- Carries torque from a worm wheel to a pinion inside a leg drive's gear case: 13 N m rated, 19.5 peak, in both directions, at up to 200 rpm.
- All positions are along the axis, from the worm wheel's middle.
- Worm wheel: bore 12 mm with a 4 mm keyway, from -7 to +7, with a 20 mm hub on to +20. Its pitch diameter is 38.4 mm; the worm has a lead angle of 20° and flanks of 21°.
- Pinion: same bore and keyway, from +20 to +28. Its pitch diameter is 78 mm, and it drives two crank gears, on opposite sides.
- Bearings 10 x 22 x 6: inner faces at -31.5 and +31.5. Lip seals for a 10 mm shaft lie between 39 and 44 on both sides.
- A grease housing round the wheel has seals for a 20 mm diameter from 10.5 to 14.5 on both sides. The wheel's hub serves the positive side, and its keyway is sealed with liquid gasket.
- An encoder magnet is glued to one end, at 45.
- 120 a year; greased inside, dusty outside.

Everything that carries torque goes on from one end. A 20 mm collar from -16.5 to -7 stops the worm wheel, and also gives the second grease seal its running surface. From there a 12 mm seat runs to +31.5 for wheel and pinion. One 36 mm keyseat serves both, so their keyways line up.

The ends step down to 10 mm journals. The steps at 31.5 mm locate the bearings, and the journals run on under the outer seals to 45 mm, where either end can take the magnet.

The shaft is turned from quenched and tempered 42CrMo4, the keyseat milled, and journals, collar and seat ground. Before grinding, journals and collar are induction-hardened to 55 HRC where the seals run, because dust under a lip grooves softer steel. The seat is 0.03 mm over size, so the press fit helps the short length of key inside the pinion.

The keyseat leaves 9.5 mm of the 12. Taken as a round bar of that size, it sees 16 x 19,500 / (π x 9.5³) = 116 MPa in torsion at peak.

Bending is the larger load. At peak the worm pushes on the wheel with 19,500 / 19.2 = 1,016 N round its rim, 390 N toward the shaft and about 430 N along it. The bearings' middles are 69 mm apart, so this gives 1,016 × 69 / 4 = 17.5 N m in one plane and 390 × 69 / 4 + 430 × 19.2 / 2 = 10.9 N m in the other. The pinion adds up to 2.6 and 1.0 N m, if one crank takes all the torque. Together that is 23.4 N m, or 32 × 23,400 / (π × 9.5³) = 278 MPa.

With the torsion it makes √(278² + 3 × 116²) = 343 MPa, against a yield point of 750. The bending reverses with each turn: at rated torque it is 92 MPa on the full 12 mm, and about 280 with a notch factor of 3 for a keyed press seat, where this steel endures about 500. The shaft carries both.

The model, in build123d:

```python
"""Centre shaft."""

from build123d import *

CASE_Y = 44
SIDE_T = 12
CENTRE_BEARING = (10, 22, 6)
SHOULDER_Y = CASE_Y - SIDE_T - 0.5
SEAT_OVER = 0.005
GEAR_PRESS = 0.03
CENTRE_D, CENTRE_COLLAR, PINION_BORE, CENTRE_KEY = 13, (20, 9.5), 12, (4, 36)
KEYWAY_DEPTH, KEY_GRIP = {4: (2.5, 1.8), 5: (3, 2.3)}, 0.02  # DIN 6885: in the shaft, in the hub; the shaft's keyseat is P9
WHEEL_T = 14


def anticlockwise(points):
    area = sum(a[0] * b[1] - a[1] * b[0] for a, b in zip(points, [*points[1:], points[0]]))
    return list(points) if area > 0 else list(points)[::-1]


def turned(points):
    """The half section (radius, z) of a round piece."""
    with BuildSketch(Plane.XZ) as sketch:
        Polygon(*anticlockwise(points), align=None)
    return sketch.sketch


def keyseat(shaft_d, key, z):
    with BuildSketch(Plane.YZ.offset(shaft_d / 2 - KEYWAY_DEPTH[key[0]][0])) as sketch:
        with Locations((0, z)):
            SlotOverall(key[1], key[0] - KEY_GRIP, rotation=90)
    return sketch.sketch


CENTRE_KEY_Z = (CENTRE_KEY[1] - WHEEL_T) / 2 + 0.5


def centre_shaft_profile():
    journal, seat, collar = CENTRE_BEARING[0] / 2 + SEAT_OVER / 2, PINION_BORE / 2 + GEAR_PRESS / 2, CENTRE_COLLAR[0] / 2
    stop, back = -WHEEL_T / 2, -WHEEL_T / 2 - CENTRE_COLLAR[1]
    return [(0, -CASE_Y - 1), (journal - 1, -CASE_Y - 1), (journal, -CASE_Y), (journal, -SHOULDER_Y), (CENTRE_D / 2, -SHOULDER_Y), (CENTRE_D / 2, back), (collar - 0.5, back), (collar, back + 1),
            (collar, stop), (seat, stop), (seat, SHOULDER_Y - 0.5), (seat - 0.2, SHOULDER_Y), (journal, SHOULDER_Y), (journal, CASE_Y), (journal - 1, CASE_Y + 1), (0, CASE_Y + 1)]


with BuildPart() as part:
    revolve(turned(centre_shaft_profile()), Axis.Z)
    extrude(keyseat(PINION_BORE, CENTRE_KEY, CENTRE_KEY_Z), 5, mode=Mode.SUBTRACT)

result = part.part
```
